This wheel drives the rubber track of a heavy crawler from a hydraulic hub.

- Track: 72 mm pitch. Its steel cords lie 8 mm outside the inner running face, and the rubber is 22 mm thick.
- Drive holes in the track: 26 mm across and about 38 mm along at the running face, narrowing to about 30 mm near the outside.
- The wheel has 17 pitches round it; the gearbox ratio was chosen for that.
- Hub, which is the datum: a 189.9 mm spigot and a flat flange with eight M12 threads on a 222 mm circle.
- Peak torque: 1,700 N m, in both directions.
- It runs in sand and mud and must be replaceable without opening the hub.
- 120 a year.

Seventeen pitches of 72 mm put the cords at a radius of 194.8 mm. The rubber runs 8 mm further in, so the rim's radius is 186.8 mm.

The peak pull is 1,700 / 0.1948 = 8.7 kN. If one tooth takes all of it at its tip, 21 mm out, a root 28.5 mm long and 19 mm thick sees about 71 MPa. Strength is no problem; sand is. I choose wear steel of 450 HB.

Teeth this coarse need no gear cutting. The flanks are straight, tapering to 13 mm at the tip, so they enter and leave the holes freely. In the track's width there are 3.5 mm on each side. The whole wheel is a flat ring, laser cut from 19 mm plate.

A bore of 190.6 mm slips over the spigot, and eight 13.5 mm holes take the bolts, with 9 mm of metal between them and the bore. Unbolting it leaves the hub closed.

CAD program (FreeCAD, mm):

```python
"""Sprocket."""

import math
import FreeCAD as App
import Part
from FreeCAD import Vector

SLAB = 19.05
CLEAR = {3: 3.4, 4: 4.5, 5: 5.5, 6: 6.6, 8: 9, 10: 11, 12: 13.5, 16: 17.5, 20: 22}
TRACK_PITCH = 72
CORD = 8
SPROCKET_TEETH = 17
TOOTH = (30, 13, 21)
SPROCKET_R = SPROCKET_TEETH * TRACK_PITCH / (2 * math.pi) - CORD
HUB_D = 190
HUB_CIRCLE = 222
DRIVE_BOLTS = 8

root, tip, height = TOOTH
origin = Vector(0, 0, 0)
axis = Vector(0, 0, 1)

profile = Part.makePolygon([
    Vector(SPROCKET_R - 2, -root / 2, 0),
    Vector(SPROCKET_R + height, -tip / 2, 0),
    Vector(SPROCKET_R + height, tip / 2, 0),
    Vector(SPROCKET_R - 2, root / 2, 0),
    Vector(SPROCKET_R - 2, -root / 2, 0),
])
tooth = Part.Face(profile).extrude(Vector(0, 0, SLAB))
teeth = [tooth.rotated(origin, axis, i * 360 / SPROCKET_TEETH) for i in range(SPROCKET_TEETH)]
piece = Part.makeCylinder(SPROCKET_R, SLAB).multiFuse(teeth).removeSplitter()

bore = Part.makeCylinder(HUB_D / 2 + 0.3, SLAB + 2, Vector(0, 0, -1))
bolt = Part.makeCylinder(CLEAR[12] / 2, SLAB + 2, Vector(HUB_CIRCLE / 2, 0, -1))
bolts = [bolt.rotated(origin, axis, i * 360 / DRIVE_BOLTS) for i in range(DRIVE_BOLTS)]
piece = piece.cut([bore] + bolts)

result = piece
Part.show(result)
```
